One footboard is to serve both the bass pedal and the hi-hat, 20,000 a year. Datum is the hinge axis. Two 5 mm pins enter from the sides and reach in to 21 mm from the centreline, and the heel casting's walls stand 60 mm apart there. The toe hangs in a roller chain, 280 mm from the hinge, by a 3 mm rivet between link plates 8.7 mm apart. A shoe presses with up to 300 N anywhere on the tread, and must not slip. The toe end passes between posts that are 82 mm apart on the narrower pedal. The board is stamped on thousands of times an hour, so keep it light and stiff.

A die casting in aluminium A380 gives hinge knuckles, ribs and tread in one piece. The holes are drilled and the board is powder-coated.

The plate is 6 mm thick, about 60 mm wide at the waist and 80 mm under the ball of the foot, then narrows to an 8.4 mm toe for the chain. Four ribs, 4 mm wide and 10 mm deep, run underneath. With 300 N at mid-length the moment is 300 × 280 / 4 = 21 Nm, and the ribbed section takes it at about 30 MPa.

The weakest place is near the toe, 250 mm from the hinge, where two ribs are running out. There 8 Nm on about 150 mm³ gives some 55 MPa.

The tread is sunk 1 mm inside a rim, and eleven cross ridges rise 0.5 mm above the rim for grip. The knuckles are 10 mm wide, bored 5.2 mm.

The model, in FreeCAD:

```python
"""Footboard."""

import math

import FreeCAD as App
import Part
from FreeCAD import Vector

X = Vector(1, 0, 0)
CORE_DRAFT = 0.6
TOE_W = 8.4
BOARD_L = 280
BOARD_T = 6
HEEL_HALF = 37
RIBS, RIB_T, RIB_H = ((7, 266), (21, 228)), 4, 10  # under the footboard: how far out and how long


def outline(*corners, inset=0):
    """A closed wire of corners (x, y) or (x, y, radius).

    An inset needs counterclockwise corners that all have a radius.
    """
    points = [Vector(corner[0], corner[1], 0) for corner in corners]
    bends = []
    for k, corner in enumerate(corners):
        point = points[k]
        if len(corner) == 2:
            bends.append([point])
            continue
        radius = corner[2]
        back = (points[k - 1] - point).normalize()
        ahead = (points[(k + 1) % len(points)] - point).normalize()
        angle = back.getAngle(ahead) / 2
        reach = radius / math.tan(angle)
        inward = (back + ahead).normalize()
        centre = point + inward * (radius / math.sin(angle))
        scale = (radius - math.copysign(inset, ahead.cross(back).z)) / radius
        arc = (point + back * reach, centre - inward * radius, point + ahead * reach)
        bends.append([centre + (p - centre) * scale for p in arc])

    edges = []
    for k, bend in enumerate(bends):
        edges.append(Part.LineSegment(bends[k - 1][-1], bend[0]).toShape())
        if len(bend) == 3:
            edges.append(Part.Arc(*bend).toShape())
    return Part.Wire(edges)


def mirrored(*corners):
    """Corners of the right half, and their images on the left."""
    return [*corners, *[(-x, *rest) for x, *rest in reversed(corners)]]


def boss(at, d, length):
    """A round boss that lies in a parting plane, with its ends crowned for draft."""
    profile = Part.makePolygon([
        Vector(0, 0, 0),
        Vector(d / 80, d / 2, 0),
        Vector(length - d / 80, d / 2, 0),
        Vector(length, 0, 0),
        Vector(0, 0, 0),
    ])
    return Part.Face(profile).revolve(Vector(0, 0, 0), X, 360).translated(at)


def hollow(at, along, d, depth):
    """The room that a hole takes."""
    return Part.makeCylinder(d / 2, depth, at, along)


def slot(y, z, length, width, height):
    """A bar with round ends that lies across the board."""
    r = width / 2
    a = length / 2 - r
    wire = Part.Wire([
        Part.LineSegment(Vector(-a, -r, 0), Vector(a, -r, 0)).toShape(),
        Part.Arc(Vector(a, -r, 0), Vector(a + r, 0, 0), Vector(a, r, 0)).toShape(),
        Part.LineSegment(Vector(a, r, 0), Vector(-a, r, 0)).toShape(),
        Part.Arc(Vector(-a, r, 0), Vector(-a - r, 0, 0), Vector(-a, -r, 0)).toShape(),
    ])
    return Part.Face(wire).extrude(Vector(0, 0, height)).translated(Vector(0, y, z))


BOARD = mirrored((HEEL_HALF, 10, 3), (29, 72, 150), (43, 188, 110), (19, 250, 30), (13, BOARD_L - 6.5, 5))
BOARD_HOLES = [
    *[(Vector(side * 30, 0, 0), X * -side, 5.2, 12) for side in (1, -1)],
    (Vector(TOE_W / 2, BOARD_L, 0), X * -1, 3.2, TOE_W),
]
GRIPS = [(112 + 11 * k, wide) for k, wide in enumerate((22, 34, 44, 52, 56, 58, 56, 50, 42, 32, 22))]


def board_ribs():
    ribs = []
    top = -BOARD_T / 2
    wide = RIB_T / 2
    narrow = wide - RIB_H * math.tan(math.radians(3))
    section = Part.makePolygon([
        Vector(-wide, 0, top),
        Vector(wide, 0, top),
        Vector(narrow, 0, top - RIB_H),
        Vector(-narrow, 0, top - RIB_H),
        Vector(-wide, 0, top),
    ])
    bar = Part.Face(section).extrude(Vector(0, BOARD_L, 0))
    for x, end in RIBS:
        side_view = outline(
            (12, -BOARD_T / 2),
            (60, -BOARD_T / 2 - RIB_H + 0.1, 60),
            (end - 50, -BOARD_T / 2 - RIB_H + 0.1, 60),
            (end, -BOARD_T / 2),
        )
        # stand it up: x runs along Y, and y along Z
        side_view = side_view.rotated(Vector(0, 0, 0), Vector(1, 1, 1), 120).translated(X * -RIB_T)
        rib = bar.common(Part.Face(side_view).extrude(X * (2 * RIB_T)))
        ribs += [rib.translated(X * (side * x)) for side in (1, -1)]
    return ribs


half = BOARD_T / 2
face_edge = outline(*BOARD, inset=half * math.tan(math.radians(CORE_DRAFT)))
board = Part.makeLoft(
    [face_edge.translated(Vector(0, 0, -half)), outline(*BOARD), face_edge.translated(Vector(0, 0, half))],
    True,
    True,
)
recess = Part.Face(outline(*BOARD)).makeOffset2D(-3.5).extrude(Vector(0, 0, 1))
board = board.cut(recess.translated(Vector(0, 0, half - 1)))

parts = [slot(y, half - 1, wide, 4, 1.5) for y, wide in GRIPS]

# the rim parts the tread from the toe
parts.append(slot(236, half - 1, 46, 3.5, 1))

parts += board_ribs()

for x, y, wide, knuckle in ((-29.5, 0, 10, 11), (19.5, 0, 10, 11), (-TOE_W / 2, BOARD_L, TOE_W, 9)):
    parts.append(boss(Vector(x, y, 0), knuckle, wide))
    corner = Vector(x + 0.3, y + (-5 if y else 6) - 6, -(BOARD_T - 0.4) / 2)
    parts.append(Part.makeBox(wide - 0.6, 12, BOARD_T - 0.4, corner))

board = board.multiFuse(parts).removeSplitter()

for at, along, d, depth in BOARD_HOLES:
    board = board.cut(hollow(at, along, d, depth))

result = board.removeSplitter()
Part.show(result)
```
